Four aluminium tubes carry a vacuum gripper's suction cups. Two crossbars join them into one frame, which hangs on studs and can rise when the cups land. Design the crossbar.

Positions are along the bar from its middle; heights are from the tubes' top faces.

- Tubes: 40 mm square, centred at -360, -180, 35 and 320 mm, crossing under the bar.
- M12 hanging studs at -250 and 250 mm, each with a 32 mm steel collar on top, and a 24 mm steel washer and a nut below.
- Rubber bumper at the middle: 12 mm high, on an M8 stud 12 mm long.
- A fixed beam is 44 mm up. The frame must rise at least 20 mm before the bumper meets it.
- Loads: 0.14 kN down from each tube; 1 kN down on the bumper if the gripper overruns.
- The bar moves with the load, so keep it light. 12 a year.

The tubes are aluminium and the frame should be one welded piece, so the bar is aluminium too, 6061-T6. A flat bar 820 x 50 x 10 mm covers all four tubes and leaves 22 mm of rise above the bumper.

The overrun is the hardest case. The bumper sits between the tubes at -180 and 35 mm, where 1 kN makes 29 N m. Beside the M8 hole that is 42 MPa. Hanging, the outer tube puts 15 N m on the section at the stud hole, or 25 MPa. Both are low enough for metal softened by welding.

The stud holes are 13 mm, and the steel collars and washers spread the clamping over the soft bar. The bumper screws straight into an M8 thread, tapped after welding. Its stud comes 2 mm through, into the free space between two tubes. The outline is laser cut with square corners and left bare.

CAD program (CadQuery, mm):

```python
"""Carrier bar."""

import cadquery as cq

PIN_THREAD = 12
BAR_W, BAR_T, BAR_L = 50, 10, 820
GUIDE_X = 250
CLEAR = {3: 3.4, 4: 4.5, 5: 5.5, 6: 6.6, 8: 9, 10: 11, 12: 13, 16: 17}

result = (
    cq.Workplane("XY")
    .box(BAR_L, BAR_W, BAR_T, centered=(True, True, False))
    .faces(">Z")
    .workplane(origin=(0, 0, BAR_T))
    .hole(8)
    .pushPoints([(-GUIDE_X, 0), (GUIDE_X, 0)])
    .hole(CLEAR[PIN_THREAD])
)
```
